**Purpose.** Close the underside of a heated wafer stage, so that its heating element lies in air while vacuum surrounds the stage.

**Stage plate above.** 6061 aluminium, 240 mm across. A track 6 mm wide and 6 mm deep in its flat underside holds a 1500 W element. The track's outer edge is at 98 mm radius.

**Stem below.** 6061 tube on the same axis, 40 mm outside at its top, with a 35.95 mm spigot 4 mm high. Through its 32 mm bore come two 5 mm heater leads and a 6 mm thermocouple, all within 12 mm of the axis.

**Room.** A liner with a 246 mm opening lifts out over the stage.

**Conditions.** Up to 400 °C; 1 bar inside, 0.02 mbar outside. All heat lost to the stem passes through this part, as does the stage's weight.

**Quantity.** 20 a year.

I make the cap a flat disc of 6061, the alloy of plate and stem. All three then grow alike: 240 mm of aluminium gains about 2 mm on the way to 400 °C, and a steel disc would gain less and strain the joint.

The disc is 240 mm across, flush with the plate and 3 mm clear of the liner all round. It is brazed to the plate over its whole face. Held only at its edge, it would have air behind it pushing with 0.1 MPa × π/4 × (240² - 36²) = 4400 N. Brazed all over, the air reaches only the 6 mm track.

The 36.3 mm hole takes the stem's spigot with room for assembly, and the leads pass inside it. At 6 mm thick the disc covers the 4 mm spigot fully, and the stem's shoulder is welded to its underside.

It has no bends or pockets, so a laser cuts the outline and the hole. The brazed face needs more: the braze wants a gap of about 0.1 mm, and rolled sheet can be further out of flat than that across 240 mm, which would let air leak from the track into the vacuum. So the disc is cut from 8 mm sheet and both faces are machined, down to 6 mm, the upper one flat within 0.1 mm. A weight holds it against the plate in the furnace.

The part in build123d (millimetres):

```python
"""Stage cap."""

from functools import cache
from build123d import *

ORIGIN, CUT = (0, 0, 0), Mode.SUBTRACT
ON_BASE = (Align.CENTER, Align.CENTER, Align.MIN)
STAGE_D = 240
STAGE_CAP_T = 6
STEM_PILOT = 36


def boss(d, zs, *places, mode=Mode.ADD):
    """A cylinder between two heights, on the z axis of each place."""
    with Locations(*[(place if isinstance(place, Location) else Pos(*place)) * Pos(0, 0, min(zs)) for place in places or [ORIGIN]]):
        Cylinder(d / 2, abs(zs[1] - zs[0]), align=ON_BASE, mode=mode)


def bore(d, zs, *places):
    boss(d, zs, *places, mode=CUT)


@cache
def make_sleeve(outside, inside, length):
    """A round piece with a bore right through, standing on z = 0."""
    with BuildPart() as sleeve:
        boss(outside, (0, length))
        bore(inside, (0, length))
    return sleeve.part


result = make_sleeve(STAGE_D, STEM_PILOT + 0.3, STAGE_CAP_T)
```
